One screw holds a spring-loaded steering arm on a servo's output shaft. The arm turns and slides on it. Heights are in mm from the shaft's steel end face.

The shaft has an M2 x 0.4 thread down to -3.6, under a counterbore 2.1 wide and 0.6 deep. A hub with a 2.5 hole covers the first 0.9. The arm's bore is 2.5, from 1.1 to 5.8. In a crash the arm lifts by 1.6 and must then be stopped, with its top at 7.4.

A compression spring, 6.2 outside and 4.3 inside, pushes up with 45 N, or 64 N at full lift. Its upper end must be held at 12.1.

The screw must stay tight although the spring rubs on it, and come out with a cross-head driver. It is exposed to splashes. 100,000 are needed each year.

Four jobs stack up along one axis, so this becomes a stepped shoulder screw. Cold heading forms the steps without waste at this volume, and the thread is rolled. 23MnB4 heads well.

The shank is 2.4 mm, 0.1 mm under the arm's bore, and ends square on the shaft. Steel meets steel there, so the preload doesn't creep away: 0.12 N m gives about 0.12 / (0.2 x 0.002) = 300 N against the spring's 64 N. A short plain neck below the shank sits in the counterbore, and the thread ends at -3. A dry patch of thread lock guards against the rubbing.

At 7.4 the shank steps up to 3.8 mm. That shoulder stops the arm, and it guides the spring with 0.25 mm of gap a side.

A flange of 5.9 x 0.5 mm holds the spring at 12.1. The head is 4.4 mm wide, with a cross recess 1.1 mm deep. Steel that is only blackened soon rusts in splashes, so the screw is plated with zinc-nickel, 3 to 4 µm thick, with a black passivate. The plating adds four times its thickness to the thread's pitch diameter, at most 0.016 mm. The thread is rolled to 6g, which leaves 0.019 mm for it, so the M2 thread still fits. The thread lock goes on after plating.

The model, in OpenSCAD:

```openscad
/*
Centre screw. A shoulder screw whose shank is drawn down on the output shaft, steel on steel; the flange's underside is z = 0.

SPLINE_TOP (the shaft's end face), GUIDE_TOP, POST_TOP and the cam's heights count from the bottom of the servo's case.
Sizes are before plating: zinc-nickel, 0.003 to 0.004 thick, with a black passivate.
*/

$fn = 96;
eps = 0.01;

CENTRE_HEAD_D = 4.4;
CENTRE_HEAD_H = 1.7;
CENTRE_HEAD_R = 0.9;
FLANGE_D = 5.9;
FLANGE_T = 0.5;
// cross recess whose wings have level floors
RECESS_W = 2.4;
RECESS_DEPTH = 1.1;
RECESS_CONE_D = 1.6;
CENTRE_D = 2;
CENTRE_THREAD_L = 3;
CENTRE_TIP = 0.25;
SPLINE_TOP = 33.2;
CAM_VALLEY = 33.9;
CAM_PEAK = 37.9;
CAM_BLEND = 15;
CAM_RISE = (CAM_PEAK - CAM_VALLEY) / (90 - CAM_BLEND); // a degree
SAVER_TRAVEL = 30;
SAVER_LIFT = SAVER_TRAVEL * CAM_RISE;
GUIDE_TOP = 39;
SHANK_D = 2.4;
// the centre screw's shoulder, which stops the arm's lift
POST_D = 3.8;
POST_FOOT = GUIDE_TOP + SAVER_LIFT;
POST_TOP = 45.3;

// The cross in the centre screw's head.
module recess_outline() {
    square([RECESS_W, RECESS_W / 4], center = true);
    square([RECESS_W / 4, RECESS_W], center = true);
}

// Half the screw's section, from the tip up to the head.
module profile() {
    post_end = POST_FOOT - POST_TOP;
    shank_end = SPLINE_TOP - POST_TOP;
    tip = shank_end - CENTRE_THREAD_L;
    polygon(concat(
        [
            [0, tip],
            [CENTRE_D / 2 - CENTRE_TIP, tip],
            [CENTRE_D / 2, tip + CENTRE_TIP],
            [CENTRE_D / 2, shank_end],
            [SHANK_D / 2, shank_end],
            [SHANK_D / 2, post_end],
            [POST_D / 2, post_end],
            [POST_D / 2, 0],
            [FLANGE_D / 2, 0],
            [FLANGE_D / 2, FLANGE_T],
            [CENTRE_HEAD_D / 2, FLANGE_T]
        ],
        [for (i = [0 : 24]) let (a = i * 90 / 24) [
            CENTRE_HEAD_D / 2 - CENTRE_HEAD_R + CENTRE_HEAD_R * cos(a),
            CENTRE_HEAD_H - CENTRE_HEAD_R + CENTRE_HEAD_R * sin(a)
        ]],
        [[0, CENTRE_HEAD_H]]
    ));
}

module recess() {
    slope = RECESS_CONE_D / 4 / RECESS_DEPTH;
    translate([0, 0, CENTRE_HEAD_H - RECESS_DEPTH]) {
        linear_extrude(RECESS_DEPTH + eps)
            recess_outline();
        cylinder(
            h = RECESS_DEPTH + eps,
            r1 = RECESS_CONE_D / 4,
            r2 = RECESS_CONE_D / 2 + eps * slope
        );
    }
}

difference() {
    rotate_extrude()
        profile();
    recess();
}
```
